Design the piece that lets a padlock hold a circuit breaker off. It folds flush into the front and swings out 90 degrees. All sizes are from its hinge axis, in mm, with the piece folded in.

- Hinge: a 2 mm coiled spring pin fixed in the case. The piece must stay where it is put.
- Recess: 15.9 wide, up to 14.1 above the axis, floor 1.2 behind it, open inward from −4 to 2.5. A post 7.3 square stands in its middle, centred 6.3 above the axis and flush with the front. A nail notch 6.4 wide runs on up to 15.8.
- Front: curved up and down with a radius of 128, foremost 1.5 above the axis, where it lies 2.5 ahead of it.
- Shackle: 6 mm.
- Swung out, it must hold a release arm's tip at least 14.5 from the axis. The arm lies 3.5 to 6.5 left of the recess's middle.
- With the contacts closed, a horn (2.9 left to 4.9 right) stands 12.2 behind the axis and must block the swing. Open, it is 16.4 away.
- A stop face in the case lies 6.9 behind the axis and 10 to 12 above it.
- Fingernail operation; 100,000 a year.

One moulding has to be handle, eye and cam, so I use glass-filled polyamide for stiffness and draw it along the hinge, where both side profiles come out freely. A slide forms the eye.

The leaf is 15.4 mm wide with a lip for a fingernail. Its eye is 8 mm square at the front, for the 6 mm shackle.

Behind the hinge a tail 4.4 mm wide ends in a rim of 14.7 mm radius about the axis. The constant radius holds the release arm still through the end of the swing. The same rim hits the horn at 12.2 mm with the contacts closed and clears it by 1.7 mm with them open. A flat 6.9 mm from the axis meets the stop at 90 degrees. A gusset ties the tail to the leaf.

The pin's bore is 1.98 mm only on a land 2 mm long at the tail's middle, so that the pin brakes the flap gently. Through the whole 15.4 mm width it would drag nearly eight times as hard, too much for a fingernail. From both sides the bore is therefore relieved to between 2.3 and 2.4 mm, which clears the pin even where it springs out to 2.25 mm. That leaves a wall of 0.7 mm behind the pin at the thinnest.

The model, in CadQuery:

```python
"""Padlock flap. The crossbar's horn lets it out only with the contacts open. Out, its tail holds the latch off, so the toggle runs idle.

Drawn folded in, in the case's coordinates: x to the right, y up, z forward.
The hinge axis lies at y -1.5, z 77, and the recess's middle at x 27.
"""

import math
import cadquery as cq

DRAFT = 0.6
CROWN = 79.5
FLAP_X, FLAP_W, FLAP_Y, EYE_Y, EYE = 27, 15.4, (-5, 12.3), 4.8, 8
FLAP_AT = (77, -1.5)
FLAP_BACK = 76
TAIL_X = 24
TAIL_W = 4.4
TAIL_DROP = 6.9
PIN_D = 2
PIN_SEAT = PIN_D


def outline(*points):
    """A closed side outline, in (z, y)."""
    return cq.Sketch().polygon([*points, points[0]])


def drafted(outlines, length):
    """Extrudes overlapping outlines from the tail's middle towards -x, narrowing with the mould's draft."""
    body = cq.Workplane()
    for sketch in outlines:
        body = body.union(
            cq.Workplane("ZY", origin=(TAIL_X, 0, 0)).placeSketch(sketch).extrude(length, taper=DRAFT)
        )
    return body


def mirrored(body):
    return body.mirror("YZ", (TAIL_X, 0, 0))


leaf = [
    # the thick end, round the pin
    outline((79.4, FLAP_Y[0]), (CROWN, 3), (78.4, 3), (75, -0.4), (75, FLAP_Y[0])).vertices("<Y").fillet(1),
    # the back
    outline((FLAP_BACK, -3), (79, -3), (78.5, FLAP_Y[1] - 1), (FLAP_BACK, FLAP_Y[1] - 1)),
    # the crown, with a lip for a nail
    outline((79.45, -1), (CROWN, 3), (78.9, FLAP_Y[1]), (77.8, FLAP_Y[1]), (76.2, 4.3)),
]

rim = [
    (FLAP_AT[0] + 14.7 * math.cos(math.radians(angle)), FLAP_AT[1] + 14.7 * math.sin(math.radians(angle)))
    for angle in range(214, 247, 8)
]
stop = FLAP_AT[1] - TAIL_DROP
root = outline((76.6, -7), (76.8, -4), (76, -3.5), (74.2, -4.7))
tail = [
    outline((76.8, -4), (76.7, -4), (71, -4.9), (67.4, stop - 0.7), rim[-1], (74, -12), (76.6, -7)),
    outline((74, stop), (64, stop), *rim, (74, -12)).vertices("<X").fillet(0.5),
    root,
]
gusset = [outline((76.6, -7), (76.8, -4), (76.1, -4), (73.5, -4.6), (75.2, -8)), root]

flap = (
    drafted(leaf, TAIL_X - (FLAP_X - FLAP_W / 2))
    .union(mirrored(drafted(leaf, FLAP_X + FLAP_W / 2 - TAIL_X)))
    .union(drafted(tail, TAIL_W / 2))
    .union(mirrored(drafted(tail, TAIL_W / 2)))
    .union(mirrored(drafted(gusset, 9)))
)

eye = (
    cq.Workplane(cq.Plane(origin=(FLAP_X, EYE_Y, CROWN), xDir=(1, 0, 0), normal=(0, 0, -1)))
    .placeSketch(cq.Sketch().rect(EYE, EYE).vertices().fillet(0.6))
    .extrude(CROWN - (FLAP_BACK - 1), taper=DRAFT)
)

# the spring pin brakes it on a land 2 long, at the tail's middle
pin = (
    cq.Workplane("YZ", origin=(FLAP_X - 10, FLAP_AT[1], FLAP_AT[0]))
    .circle((PIN_SEAT - 0.02) / 2)
    .extrude(20)
)

# half the draft, so that the pin stays clear where it springs out to 2.25
relief = (
    cq.Workplane("ZY", origin=(TAIL_X + 11, FLAP_AT[1], FLAP_AT[0]))
    .circle((PIN_D + 0.4) / 2)
    .extrude(10, taper=DRAFT / 2)
)

result = flap.cut(eye).cut(pin).cut(relief).cut(mirrored(relief))
```
